Job: hold the cushion seal in an air cylinder's cover and give the piston something to land on. Two per cylinder, 40,000 a year.

Datum is the cover's face on the barrel, z away from the piston. The cover offers a 73 mm seat from z = -7 to a floor at z = 1.5, and a 3 mm bypass hole in that floor at x 15, y -22.5, which must stay open to the piston's side.

The bought seal is listed by its groove, 34 x 44 x 7; the seal itself is 43 mm across and 6.5 mm long, and must float there. Its plain face, on the side away from the piston, shuts against a wall. A 34 mm sleeve passes through it. The piston stops with its rim at z = -8. A bumper lies in a 51 mm recess in the piston, with its face at z = -10, and lands with 5 kN.

Air behind the holder can push it toward the piston with 3.3 kN.

The bumper lies 2 mm inside the piston's recess, so the holder needs a raised ring to reach it. This anvil is 49 mm across and stands 3 mm out, to z = -10; it enters the 51 mm recess with 1 mm to spare all round.

The seal's groove is 44 mm in diameter and 7 mm wide, which leaves the seal 0.5 mm all round and 0.5 mm endways to float. Behind it the bore narrows to 36 mm, which gives the seal's plain face a wall to shut on and still clears the 34 mm sleeve by 1 mm.

The rim is 73.08 mm, a press fit, set with retaining compound. Over 7 mm of length, 3.3 kN is 3,300 / (π x 73 x 7) = 2 MPa of shear.

The bypass hole is 4 mm over the cover's 3 mm, so a slight turn in pressing doesn't close it, and it passes just outside the anvil.

It is turned from 6061-T6 bar, with rim, groove and backing bore in one chucking.

The part in CadQuery (millimetres):

```python
"""Seal holder. Its hole is lined up with the cover's bypass when it is pressed in."""

import cadquery as cq

EDGE = 0.5  # usual chamfer
NEEDLE_X = 15
BYPASS_Y = -22.5
SPIGOT_L = 7
HOLDER_D, HOLDER_OVER, HOLDER_FLOOR, HOLDER_LEAD, HOLDER_HOLE = 73, 0.08, 1.5, 1.5, 4
ANVIL_D, ANVIL_OUT, MOUTH_D, BACKING_D = 49, 3, 39, 36  # the bumper lands on the anvil
CUSHION_GROOVE_D = 44
CUSHION_GROOVE_W = 7
CUSHION_GROOVE_AT = 2
ANVIL_Z = -SPIGOT_L - ANVIL_OUT
CUSHION_SEAT_Z = ANVIL_Z + CUSHION_GROOVE_AT + CUSHION_GROOVE_W


def half_section(*points):
    """A closed profile through (diameter, z) points, to revolve about the z axis."""
    return cq.Workplane("XZ").polyline([(d / 2, z) for d, z in points]).close()


rim = HOLDER_D + HOLDER_OVER
holder = half_section(
    (MOUTH_D, ANVIL_Z),
    (ANVIL_D - 2 * EDGE, ANVIL_Z),
    (ANVIL_D, ANVIL_Z + EDGE),
    (ANVIL_D, -SPIGOT_L),
    (rim, -SPIGOT_L),
    (rim, HOLDER_FLOOR - HOLDER_LEAD),
    (rim - 2 * EDGE, HOLDER_FLOOR),
    (BACKING_D, HOLDER_FLOOR),
    (BACKING_D, CUSHION_SEAT_Z),
    (MOUTH_D, CUSHION_SEAT_Z),
).revolve(360, (0, 0), (0, 1))

groove = (
    cq.Workplane("XY", origin=(0, 0, CUSHION_SEAT_Z - CUSHION_GROOVE_W))
    .circle(CUSHION_GROOVE_D / 2)
    .extrude(CUSHION_GROOVE_W)
)
holder = holder.cut(groove)

result = (
    holder.copyWorkplane(cq.Workplane("XY", origin=(0, 0, HOLDER_FLOOR)))
    .pushPoints([(NEEDLE_X, BYPASS_Y)])
    .hole(HOLDER_HOLE)
)
```
